We need a bolt that clamps the rule of a combination square by pulling it down into the head, 60,000 a year. Depths are from the head's top flat, along the bolt's axis.

- The 2 mm thick rule is centred on the axis, its lower edge 14.5 mm deep. Its upper face has a groove 1 mm deep, from 0.25 to 3.25 mm; pull on the deeper wall.
- The head offers an 8 mm bore to 17.3 mm, then a 6.9 mm hole with flats 5.5 mm apart facing along the rule, both narrowing 1.5° a side to 23 mm.
- An M5 × 0.8 nut bears at 23 mm, its thread 26.2 to 30.5 mm deep. A 12 mm free spring sits between the 23 mm face and the nut's thread.

Pull reaches 490 N, and the bolt rubs on stainless steel. With the rule out, the spring draws the bolt down; the rule must re-enter unaided. The user must also be able to turn the bolt half round.

The pull is modest but the rubbing is constant, so I cold-head the bolt from 23MnB4, roll the thread, harden to class 10.9 and zinc plate.

The 7.8 mm head is milled away to pass the rule, leaving a lip 2 mm thick that enters the groove by 0.7 mm and clears its floor by 0.3 mm. The notch ends 1.25 mm below the rule's edge, so the bolt can rise to release. Beside the notch 14 mm² remains: 35 MPa direct, and about 140 MPa from the lip's offset.

Flats 5.1 mm apart on the neck keep the hook in line. With the rule out, the shoulder stops the bolt after 0.55 mm. Ramps of 25° at both ends of the lip rise about 0.85 mm, so the rule lifts it back. Pressed up 4 mm, the neck leaves its hole and the bolt turns.

At 39 mm long, the tail reaches 17 mm past the nut's seat, so the nut starts before it meets the spring.

The part in CadQuery (millimetres):

```python
"""Lock bolt. The hook's end is at z = 0, 1.25 mm below the head's top flat when the rule is clamped, and +Z runs deeper into the head; the rule passes on the -Y side of the notch, and the lip reaches into its groove."""

from math import radians, tan
import cadquery as cq

RULE_T = 2
OVERRUN = 1
BOLT_D = 5
BOLT_L = 39
BOLT_TIP = 0.5
HOOK_D, HOOK_L, HOOK_R, SHANK_D, THREAD_AT = 7.8, 15.5, 0.3, 4.5, 22
NECK_D, NECK_W, NECK_R, NECK_END, NECK_CONE = 6.5, 5.1, 0.15, 18.5, 30  # its flats keep the hook in line with the slot
LIP_L, LIP_H, LIP_R, NOTCH_END, NOTCH_PLAY, NOTCH_R = 2, 1, 0.2, 14.5, 0.3, 0.5
LIP_LAND, LIP_RAMP = 4, 25  # a ramp at each end of the lip lets the rule lift it into the groove
SHANK_AT = NECK_END + (NECK_D - SHANK_D) / 2 / tan(radians(NECK_CONE))


def lip_line(reach):
    """The lip's pulling face as (x, z), from ramp to ramp, out to that reach on each side."""
    land = LIP_LAND / 2
    end = LIP_L - (reach - land) * tan(radians(LIP_RAMP))
    return [(-reach, end), (-land, LIP_L), (land, LIP_L), (reach, end)]


flat, reach = RULE_T / 2 + NOTCH_PLAY, HOOK_D / 2 + OVERRUN
notch = (
    cq.Workplane("XZ", origin=(0, flat, 0))
    .polyline([*lip_line(reach), (reach, NOTCH_END), (-reach, NOTCH_END)])
    .close()
    .extrude(HOOK_D)
)
notch = notch.faces(">Y").edges().filter(lambda e: e.Center().z < LIP_L + LIP_R).fillet(LIP_R)
notch = notch.faces(">Y").edges(">Z").fillet(NOTCH_R)

bolt = (
    cq.Workplane("XZ")
    .moveTo(0, 0)
    .lineTo(HOOK_D / 2 - HOOK_R, 0)
    .tangentArcPoint((HOOK_R, HOOK_R))
    .lineTo(HOOK_D / 2, HOOK_L)
    .lineTo(NECK_D / 2 + NECK_R, HOOK_L)
    .tangentArcPoint((-NECK_R, NECK_R))
    .lineTo(NECK_D / 2, NECK_END)
    .lineTo(SHANK_D / 2, SHANK_AT)
    .lineTo(SHANK_D / 2, THREAD_AT)
    .lineTo(BOLT_D / 2, THREAD_AT)
    .lineTo(BOLT_D / 2, BOLT_L - BOLT_TIP)
    .lineTo(BOLT_D / 2 - BOLT_TIP, BOLT_L)
    .lineTo(0, BOLT_L)
    .close()
    .revolve(360, (0, 0, 0), (0, 1, 0))
)

# Flats on the neck
flats = (
    cq.Workplane("XY", origin=(0, 0, HOOK_L))
    .pushPoints([(-NECK_W, 0), (NECK_W, 0)])
    .rect(NECK_W, NECK_D)
    .extrude(SHANK_AT - HOOK_L)
)
bolt = bolt.cut(flats)

# Top of the lip, and the notch behind it
lip_top = cq.Workplane("XZ", origin=(0, flat - LIP_H, 0)).rect(2 * reach, 2 * LIP_L).extrude(HOOK_D)
bolt = bolt.cut(lip_top).cut(notch)

result = bolt
```
